A flange between a robot's deck and the battery dock above it. Positions are from the deck's centre, x across and y rearward.

- Dock body: from y = 24 to 119, 68 mm wide, and 76 wide from y = 74 to 96.
- Four M4 screws rise through the deck into the dock, at x = ±28, y = 44 and 98.
- Cable grommet at x = 0, y = 76: head 21 mm across, 4.5 high.
- Antenna gland at x = 47, y = 66: hexagon 15 mm across flats.
- The deck ends at y = 122. Other blocks start at x = ±49 behind y = 84.
- Water that gathers round the grommet must run off to the rear.
- Carries a 0.45 kg battery, with landing shocks of five times its weight.
- -10 to 50 °C, 150 a year.

The load is small, about 22 N in a landing, and the dock's screws clamp the plate flat, so 3 mm of PA12 is ample. At 150 a year, powder printing needs no tool and forms the drain on the underside in the same step.

The plate is 84 mm wide and runs from y = 19 to 122. It shows as a rim round the dock, 5 mm in front and 3 behind, and stays 7 mm clear of the blocks beside it. Its corners have a 24 mm radius and its top edge a 1 mm chamfer.

The grommet's hole is 21.6 mm, 0.3 mm clear all round. From it a groove 3 mm wide and 1 deep leads under the plate to the rear edge.

A 20 mm round cut in the left edge makes room for the gland's hexagon, which is 17.3 mm over its corners.

CAD program (build123d, mm):

```python
"""Dock base."""

from build123d import *

CLEAR = {2: 2.2, 3: 3.4, 4: 4.5, 5: 5.5, 6: 6.6}
HULL_T = 3
BASE_W, BASE_FRONT, BASE_REAR, BASE_T = 84, 19, 122, 3
DOCK_SCREWS = [(x, y) for x in (-28, 28) for y in (44, 98)]
DOCK_GROMMET_Y = 76
WEEP = 1.5
SLIDE_PLAY = 0.3
ANTENNA_AT = (47, 66)
GROMMET_D = 21


def slab(xs, ys, zs):
    """A box between two values on each axis."""
    return Solid.make_box(*(abs(b - a) for a, b in (xs, ys, zs)), Plane((min(xs), min(ys), min(zs))))


with BuildPart() as base:
    with BuildSketch():
        with Locations((0, (BASE_FRONT + BASE_REAR) / 2)):
            RectangleRounded(BASE_W, BASE_REAR - BASE_FRONT, 24)
    extrude(amount=BASE_T)
    chamfer(base.edges().group_by(Axis.Z)[-1], 1)
    add(slab((-WEEP, WEEP), (DOCK_GROMMET_Y, BASE_REAR), (0, 1)), mode=Mode.SUBTRACT)  # drains the gap round the grommet
    with BuildSketch():
        with Locations((0, DOCK_GROMMET_Y)):
            Circle(GROMMET_D / 2 + SLIDE_PLAY)
        with Locations(*DOCK_SCREWS):
            Circle(CLEAR[4] / 2)
        with Locations(ANTENNA_AT):
            Circle(10)
    extrude(amount=2 * HULL_T, both=True, mode=Mode.SUBTRACT)

result = base.part
```
